When a technician presses the button on a drive tray, this part must let go of the handle; the rest of the time it holds it shut. It rocks on an upright 2 mm steel pin, which is the datum: x right, y rearward. The handle's zinc lip has its front face at y = -8.3 and its left edge at x = -0.8, and it arrives from the front on closing. The button pushes rearward at x = -14.8, starting from y = -6, with 3 mm of travel. A return spring, 5 mm outside and 0.5 mm wire, stands at x = -9 on a seat at y = 3.6; it gives 4.2 N when 7.6 mm long. The room round the pin is 11.6 mm high. Someone may pull the shut handle with 30 N, and that must not open it. Dry indoor air, 200,000 a year.

The part slides on a steel pin and a zinc lip without grease, so it is moulded in acetal.

The hook overlaps the lip by 1.2 mm. Sitting 8.3 mm ahead of the pin, it must turn about 8°, which takes about 2 mm at the button, inside the 3 mm given.

Its holding face is square to the pull and nearly in line with the pin. Even at the hook's tip, 0.4 mm past the pin, 30 N tries to open it with only 12 Nmm, against 4.2 x 9 = 38 Nmm from the spring.

The hook's nose slopes at about 35° to the lip's path, so the closing handle pushes it aside.

The arm is 2 mm thick and 11.2 mm high, so the button can press anywhere on its height. A 2.2 mm nub on the arm's rear grips the spring's end coil, so that the spring stays on during assembly. The nub tapers, and at the middle of that coil's wire it is 4.16 mm across, 0.16 mm more than the spring's bore of 5 - 2 x 0.5 = 4.00 mm. A nub 0.16 mm smaller would only match the bore there, which leaves nothing to grip. The tip, at 3.82 mm, still enters the bore freely.

The part in CadQuery (millimetres):

```python
"""Catch. The pin's axis, the brief's datum, stands at x = -19, y = -5.5 here; z = 0 is the catch's middle height."""

import math

import cadquery as cq

DRAFT, PLAY = 1, 0.2
CATCH_X = -19
CATCH_Y = -5.5
CATCH_H = 5.6
CATCH_PIN = 2
ARM_FRONT, ARM_BACK, ARM_END = -11.5, -9.5, -35.5
LIP_X = -19.8
LIP_FRONT = -13.8
HOOK_GRIP = 1.2
HOOK_LAND = 0.3
HOOK_NOSE = -17
SPRING_X, SPRING_OD, SPRING_WIRE, SPRING_POST_H = -28, 5, 0.5, 2.2


def outline(corners, z=0, inset=0):
    """A counterclockwise polygon at height z, drawn in by inset; a third number rounds that corner."""
    points, rounds = [], []
    for i, (x, y, *radius) in enumerate(corners):
        corner = cq.Vector(x, y, z)
        before = cq.Vector(*corners[i - 1][:2], z)
        after = cq.Vector(*corners[(i + 1) % len(corners)][:2], z)
        u, v = (corner - before).normalized(), (after - corner).normalized()
        turn = u.cross(v).z
        point = corner + (v - u) * (inset / turn)
        points.append(point)
        if radius:
            # the arcs stay concentric: outer corners tighten, inner ones open
            rounds.append((point, radius[0] - math.copysign(inset, turn)))
    wire = cq.Wire.makePolygon(points, close=True)
    for point, radius in rounds:
        vertex = min(wire.Vertices(), key=lambda w: (w.Center() - point).Length)
        wire = wire.fillet2D(radius, [vertex])
    return wire


shank, hook, tip, hub = LIP_X - PLAY, LIP_FRONT, LIP_X + HOOK_GRIP, 2.7
corners = [(ARM_END, ARM_FRONT), (shank - 2, ARM_FRONT, 0.5), (shank - 2, HOOK_NOSE, 0.5), (shank - 0.6, HOOK_NOSE, 0.5), (tip, hook - HOOK_LAND), (tip, hook),
           (shank, hook), (shank, ARM_BACK - 0.7, 1), (CATCH_X + hub, CATCH_Y - hub + 0.4, 1.5), (CATCH_X + hub, CATCH_Y + hub, 2.6), (CATCH_X - hub, CATCH_Y + hub, 2.6),
           (CATCH_X - hub, ARM_BACK, 0.8), (ARM_END, ARM_BACK)]
half = cq.Solid.makeLoft(
    [outline(corners), outline(corners, CATCH_H, CATCH_H * math.tan(math.radians(DRAFT / 2)))],
    True,
)
pin_hole = (
    cq.Workplane("XY", origin=(CATCH_X, CATCH_Y, 0))
    .circle((CATCH_PIN + PLAY) / 2)
    .extrude(CATCH_H, taper=-DRAFT / 2)
)
catch = cq.Workplane(obj=half).cut(pin_hole).mirror("XY", union=True)

# the spring's end coil grips this nub, which despite its taper is 0.16 over the bore at the coil's wire
nub = (
    cq.Workplane("ZX", origin=(SPRING_X, ARM_BACK - PLAY, 0))
    .circle(SPRING_OD / 2 - SPRING_WIRE + 0.12)
    .extrude(SPRING_POST_H + PLAY, taper=5 * DRAFT)
)

result = catch.union(nub)
```
